- Fixed reference rail for the two roller-guided jaws of a gripper. Datum: middle of the body's underside edge strip; depths are downward from the body.
- Body: 42 mm long, its outer face 15 mm from the centre plane. Brackets bolt to that face, so nothing may stand proud. M3 x 16 screws at x ±15 and 2.5 mm dowels at x ±9, projecting 8 mm, all 11.25 mm from the centre plane.
- Rollers: 2 x 1.8 mm, crossed, centred 6.5 mm deep and 7.2 mm from the centre plane. Worst roller 130 N, about 2,000 MPa. They spread the rails with about 220 N.
- The jaws are 13.8 mm wide. Small ears on them reach 7.6 mm from the centre plane, 8.4 to 9.3 mm deep, within 7 mm of the middle.
- An M3 x 25 cap screw passes through at x = 0, 6.5 mm deep, and pulls 80 N; its head seats here, and its tip ends 0.5 mm inside the opposite outer face, which is also 15 mm from the centre plane.
- Quantity: 1,000 a year.

Roller pressure near 2,000 MPa needs a hard track, so this is 16MnCr5, milled from flat bar, case-hardened along the track and ground. The section is 7.5 x 13 mm: flush with the body outside, 0.6 mm from the jaw inside, with the V at half height and a relief for the wheel at its root.

Two dowels fix the position. Their holes are 2.57 mm, so the rail slides on and off by hand. Screw heads sink 3.5 mm into the underside, which leaves 6.5 mm of an M3 x 16 in the body. At 2 N m each clamps with about 3.3 kN and holds some 400 N by friction, so two are well above the 220 N.

The cross screw's head sits 4.5 mm deep in the outer face. That leaves 1.8 mm of steel behind the track's relief, enough for 80 N. A shallow recess, 0.4 mm deep, lets the jaws' ears pass.

CAD program (build123d, mm):

```python
"""Back rail. The datum rail, on two dowels. It seats the head of the preload screw, which crosses at x = 0.

z = 0 is the rail's underside and z = 13 lies against the body; y = 0 is 11.25 from the centre plane, which is toward +Y.
"""

from build123d import *

LEAD_IN = 0.3
EDGE = 0.2  # chamfer round the underside
RAIL_H = 13
RAIL_W = 7.5
BACK_RAIL_CORNER = 2
RAIL_SCREW_X = 15
RAIL_SCREW_HOLE = 3.4  # 0.2 clear all round the M3 screw; the dowels place the rail
RAIL_SINK_D, RAIL_SINK_DEPTH = 5.9, 3.5
BACK_DOWEL_X, BACK_DOWEL_HOLE = 9, 2.57
PRELOAD_SUNK = 0.5
PRELOAD_SCREW_L = 25
EAR_WAY_L, EAR_WAY_DEPTH, EAR_WAY_H, EAR_WAY_R = 15, 0.4, 4.9, 5.5  # for the jaws' ears
BODY_W = 42
BODY_T = 30
ROLLER_D = 2
TRACK_GAP = 0.6  # between jaw and rail
TRACK_RELIEF_W, TRACK_RELIEF_DEPTH = 0.5, 1.2  # run-out for the grinding wheel
PRELOAD_SINK_DEPTH = BODY_T - PRELOAD_SUNK - PRELOAD_SCREW_L
SIDES = (-1, 1)


def turned(*points):
    """A solid of revolution about Z, from the corners (diameter, z) of its half section."""
    with BuildPart() as piece:
        with BuildSketch(Plane.XZ):
            with BuildLine():
                Polyline([(d / 2, z) for d, z in points], close=True)
            make_face()
        revolve(axis=Axis.Z)
    return piece.part


def through_hole(d, length, mouth=LEAD_IN):
    """A hole centred on the origin, with both mouths chamfered."""
    h, wide = length / 2, d + 2 * mouth
    return turned((0, -h), (wide, -h), (d, mouth - h), (d, h - mouth), (wide, h), (0, h))


def track_section():
    """The room of one row of rollers: two facing 90 degree Vs, each with a grinding relief at its root."""
    with BuildSketch() as section:
        Rectangle(ROLLER_D, ROLLER_D, rotation=45)
        Rectangle(TRACK_GAP + 2 * TRACK_RELIEF_DEPTH, TRACK_RELIEF_W)
    return section.sketch


def rail_blank(corner):
    """A rail with its track toward +Y, the way for the jaws' ears, and its two screw holes."""
    with BuildPart() as rail:
        with BuildSketch() as plan:
            Rectangle(BODY_W, RAIL_W)
            chamfer(plan.vertices().group_by(Axis.Y)[0], corner)
        extrude(amount=RAIL_H)
        chamfer(rail.edges().group_by(Axis.Z)[0], EDGE)
        with BuildSketch(Plane.YZ):
            with Locations(((RAIL_W + TRACK_GAP) / 2, RAIL_H / 2)):
                add(track_section())
        extrude(amount=BODY_W, both=True, mode=Mode.SUBTRACT)
        with BuildSketch():
            with Locations((0, RAIL_W / 2 - EAR_WAY_DEPTH + EAR_WAY_R)):
                SlotCenterToCenter(EAR_WAY_L, 2 * EAR_WAY_R)
        extrude(amount=EAR_WAY_H, mode=Mode.SUBTRACT)
        with Locations([Location((s * RAIL_SCREW_X, 0, 0), (180, 0, 0)) for s in SIDES]):
            CounterBoreHole(RAIL_SCREW_HOLE / 2, RAIL_SINK_D / 2, RAIL_SINK_DEPTH)
    return rail.part


with BuildPart() as rail:
    add(rail_blank(BACK_RAIL_CORNER))
    with Locations([(s * BACK_DOWEL_X, 0, RAIL_H / 2) for s in SIDES]):
        add(through_hole(BACK_DOWEL_HOLE, RAIL_H), mode=Mode.SUBTRACT)
    with Locations(Location((0, -RAIL_W / 2, RAIL_H / 2), (90, 0, 0))):
        CounterBoreHole(RAIL_SCREW_HOLE / 2, RAIL_SINK_D / 2, PRELOAD_SINK_DEPTH)

result = rail.part
```
